This part holds the outer ring of a crossed roller bearing, 80 x 96 x 8, up in its carrier, and because the load hangs from the inner ring it takes all of it: 2 kN and 74 N m in a parachute shock. Measured from the carrier's lower face, the bearing lies 1 mm inside a 96 mm bore, sixteen M3 threads stand round it on a 107.5 mm circle, a turning part passes 4 mm below, and a hub of 86 mm diameter turns inside. It must work from -70 to +50 °C, and 20 are needed a year.

The ring presses on the bearing along a line 47.7 mm from the axis. In the shock the worst sixteenth of that line carries 1,962 / 16 + 2 × 74 / (16 × 0.0477) = 317 N. The screws pull 6 mm outside it, so the ring dishes until its rim rests on the carrier, whose face ends 57 mm from the axis. With the rim as fulcrum the worst screw must pull 317 × 9.3 / 3.25 = 907 N, which is still easy for an M3. The ring itself works harder, and that is why it is 7075-T6.

It is turned from tube as a flat ring, 2.8 mm thick and 115 mm across. A low spigot enters the 96 mm bore and bears on the outer ring alone; its 90.4 mm hole clears the turning hub by 2.2 mm.

The spigot is 1.2 mm high for a 1 mm recess. A gap of 0.2 mm therefore stays under the flange until the screws are tightened; at about 70 N a screw the rim touches the carrier. From there on the bearing gets 3.25 / 9.3 = 35 % of the pull. An M3 tightened to 1 N m pulls about 1.7 kN, so 0.6 kN a screw reaches the bearing, against the 317 N of the shock. The screws are countersunk flush, which leaves 1 mm to the part that turns below.

The model, in CadQuery:

```python
"""Azimuth outer clamp. z = 0 lies 28 mm above the carrier's lower face, and +z points up."""

import cadquery as cq

CLEAR = 3.4
SUNK_HEAD = 6.72  # ISO 10642: head
FIT = 0.02
EDGE = 0.3  # lead-in chamfer
CLAMP_GAP = 0.2  # open under a clamp ring's flange until its screws are tight

AZ_BEARING_R, AZ_BEARING_Z = 48, -27  # crossed roller 80 x 96 x 8
AZ_SHOULDER_R = 45.2
AZ_CLAMP_T = 3
CARRIER_R = 57
CARRIER_Z = -28
AZ_OUTER_D, AZ_CLAMP_COUNT = 107.5, 16
AZ_OUTER_Z = (CARRIER_Z - AZ_CLAMP_T, CARRIER_Z - CLAMP_GAP)
AZ_OUTER_SECTION = [
    (AZ_SHOULDER_R, AZ_OUTER_Z[0]),
    (CARRIER_R + 0.5 - EDGE, AZ_OUTER_Z[0]),
    (CARRIER_R + 0.5, AZ_OUTER_Z[0] + EDGE),
    (CARRIER_R + 0.5, AZ_OUTER_Z[1]),
    (AZ_BEARING_R - FIT, AZ_OUTER_Z[1]),
    (AZ_BEARING_R - FIT, AZ_BEARING_Z - EDGE),
    (AZ_BEARING_R - FIT - EDGE, AZ_BEARING_Z),
    (AZ_SHOULDER_R, AZ_BEARING_Z),
]

result = (
    cq.Workplane("XZ")
    .polyline(AZ_OUTER_SECTION)
    .close()
    .revolve(360, (0, 0, 0), (0, 1, 0))
    .faces("<Z")
    .workplane(origin=(0, 0, 0))
    .polarArray(AZ_OUTER_D / 2, 180 / AZ_CLAMP_COUNT, 360, AZ_CLAMP_COUNT)
    .cskHole(CLEAR, SUNK_HEAD, 90)
)
```
